A tail rotor blade, 6 mm thick at its root, is held in a grip by one 5 mm fitted bolt. The root is ash; the bolt goes through an aluminium bush, glued into an 8 mm hole and flush with both faces. The grip is bored 16.4 mm along the blade's length and slotted for the root, so there is an empty space between each face of the root and the bore. Tightening the bolt would pull the grip's thin walls in. Design the piece that fills this space: two a blade, four a machine, 48 a year.

Origin: the bolt's axis where it crosses the bore's axis. The root's faces are 3 mm either side of the bore's axis. Outward the grip ends 8 mm from the bolt; inward there is 22 mm before a screw head.

The blade pulls outward with about 0.8 kN at 5,000 rpm. The pieces go in together with the blade.

The bolt can only clamp hard if the stack under its head is solid, so the pad must match the flat root on one side and the round bore on the other. It is a slice of a 16.36 mm cylinder with its flat 3 mm from the axis. The 0.04 mm of play lets it slide in with the blade.

I mill it from 7075-T6, which bears the clamping without creeping, and ream the 5 mm hole in a jig. Bolt, pads and grip then fit closely. The bolt works in shear on two sections: 800 / 39.3 mm² = 20.4 MPa.

The pad is 16 mm long, centred on the bolt, so it ends flush with the grip. Across, it is cut to 14 mm. A full slice would run out to sharp edges; cut like this, the edges keep 1.2 mm of thickness.

The model, in CadQuery:

```python
"""Tail fork pad. One on each face of the blade's root fills the grip's bore, so that the bolt clamps the root's bush and works in shear. x runs along the bolt, away from the root, and z along the blade"""

import cadquery as cq

SLIP = 0.04  # play of a running or slip fit, off the shaft

TAIL_ROOT_T = 6
TAIL_BOLT_HOLE = 5
FORK_BORE, PAD_L, PAD_HALF = 16.4, 16, 7  # the grip's bore; the pad's length, and half its width

pad = (
    cq.Workplane("XY")
    .circle((FORK_BORE - SLIP) / 2)
    .extrude(PAD_L / 2, both=True)
    .intersect(
        cq.Workplane("XY")
        .box(FORK_BORE, 2 * PAD_HALF, 2 * PAD_L, centered=(False, True, True))
        .translate((TAIL_ROOT_T / 2, 0, 0))
    )
    .cut(cq.Workplane("YZ").circle(TAIL_BOLT_HOLE / 2).extrude(FORK_BORE))
)

result = pad
```
